- Turns a camera head 180 degrees each way from a servo that turns 360 each way.
- The servo's pinion is brass: 17 teeth, module 1.5, 20 degree pressure angle, 5 wide. Its axis is 38.25 from the shaft's.
- Above the gear is a hub with a centring boss, 15.9 diameter and 1 high, and M3 threads on a 25.4 mm square.
- Below it a 25 mm spacer bears on the gear round the shaft.
- Peak torque on the shaft is 1.8 N m.
- The drive is uncovered and outdoors, and nobody will grease it.
- One per robot, 150 a year.

Half the servo's travel means twice the pinion's teeth: 34 at module 1.5. The pitch diameter is 51, and (51 + 25.5) / 2 gives the 38.25 centres exactly.

Without grease, acetal on brass runs well and doesn't rust. The peak tooth force is 1.8 N m / 25.5 mm = 71 N. With a form factor of about 0.37 the root stress is 71 / (5 × 1.5 × 0.37) = 26 MPa, which acetal stands for short peaks. The gear is 5.5 thick, a little wider than the pinion, so the pinion's whole width stays in mesh.

At this volume a mould can't pay, so the blank is turned from rod and hobbed, with the teeth thinned by 0.1 mm for backlash. The 16 mm bore centres on the hub's boss. Four 3.4 mm holes are countersunk from below, and the heads lie flush.

CAD program (FreeCAD, mm):

```python
"""Pan gear."""

import FreeCAD as App
import Part
from FreeCAD import Vector
import math

CLEAR = {2: 2.3, 3: 3.4, 4: 4.5, 5: 5.5, 6: 6.6, 8: 8.5}  # clearance holes by screw size
CORNERS = {"front left": (-1, -1), "front right": (1, -1), "rear left": (-1, 1), "rear right": (1, 1)}
HUB_PITCH = 25.4
HUB_SCREWS = [(sx * HUB_PITCH / 2, sy * HUB_PITCH / 2) for sx, sy in CORNERS.values()]
MODULE = 1.5
GEAR_TEETH = 34
BACKLASH = 0.1
GEAR_T = 5.5
GEAR_BORE = 16
GEAR_SINK = 6.8


def polar(radius, angle):
    return Vector(radius * math.cos(math.radians(angle)), radius * math.sin(math.radians(angle)), 0)


def spur_gear(teeth):
    """Involute outline, 20 degree pressure angle, with a tooth on +x."""
    pitch_r = MODULE * teeth / 2
    base_r, tip_r, root_r = pitch_r * math.cos(math.radians(20)), pitch_r + MODULE, pitch_r - 1.25 * MODULE

    def involute(radius):
        pressure = math.acos(min(base_r / radius, 1))
        return math.degrees(math.tan(pressure) - pressure)

    def half_tooth(radius):
        return 90 / teeth - math.degrees(BACKLASH / 2 / pitch_r) + involute(pitch_r) - involute(radius)

    low_r = max(base_r, root_r + 0.6 * MODULE)
    radii = [low_r, (low_r + pitch_r) / 2, pitch_r, (pitch_r + tip_r) / 2, tip_r]
    foot = half_tooth(low_r) + math.degrees(0.2 * MODULE / root_r)  # the hob leaves a blend at the root
    flanks = []
    for side in (-1, 1):
        blend = polar((root_r + low_r) / 2, side * (0.85 * half_tooth(low_r) + 0.15 * foot))
        flanks.append([polar(root_r, side * foot), blend] + [polar(r, side * half_tooth(r)) for r in radii])
    points = flanks[0] + [polar(tip_r, 0)] + flanks[1][::-1]
    tooth = [Part.Arc(*points[i:i + 3]).toShape() for i in range(0, len(points) - 1, 2)]
    tooth.append(Part.LineSegment(polar(root_r, foot), polar(root_r, 360 / teeth - foot)).toShape())
    edges = [edge.rotated(Vector(0, 0, 0), Vector(0, 0, 1), 360 * k / teeth) for k in range(teeth) for edge in tooth]
    return Part.Face(Part.Wire(edges))


gear = spur_gear(GEAR_TEETH).extrude(Vector(0, 0, GEAR_T))
gear = gear.cut(Part.makeCylinder(GEAR_BORE / 2, GEAR_T))  # centres on the hub's boss
for x, y in HUB_SCREWS:
    hole = Part.makeCylinder(CLEAR[3] / 2, GEAR_T, Vector(x, y, 0))
    sink = Part.makeCone(GEAR_SINK / 2, CLEAR[3] / 2, (GEAR_SINK - CLEAR[3]) / 2, Vector(x, y, 0))
    gear = gear.cut(hole).cut(sink)

result = gear
Part.show(result)
```
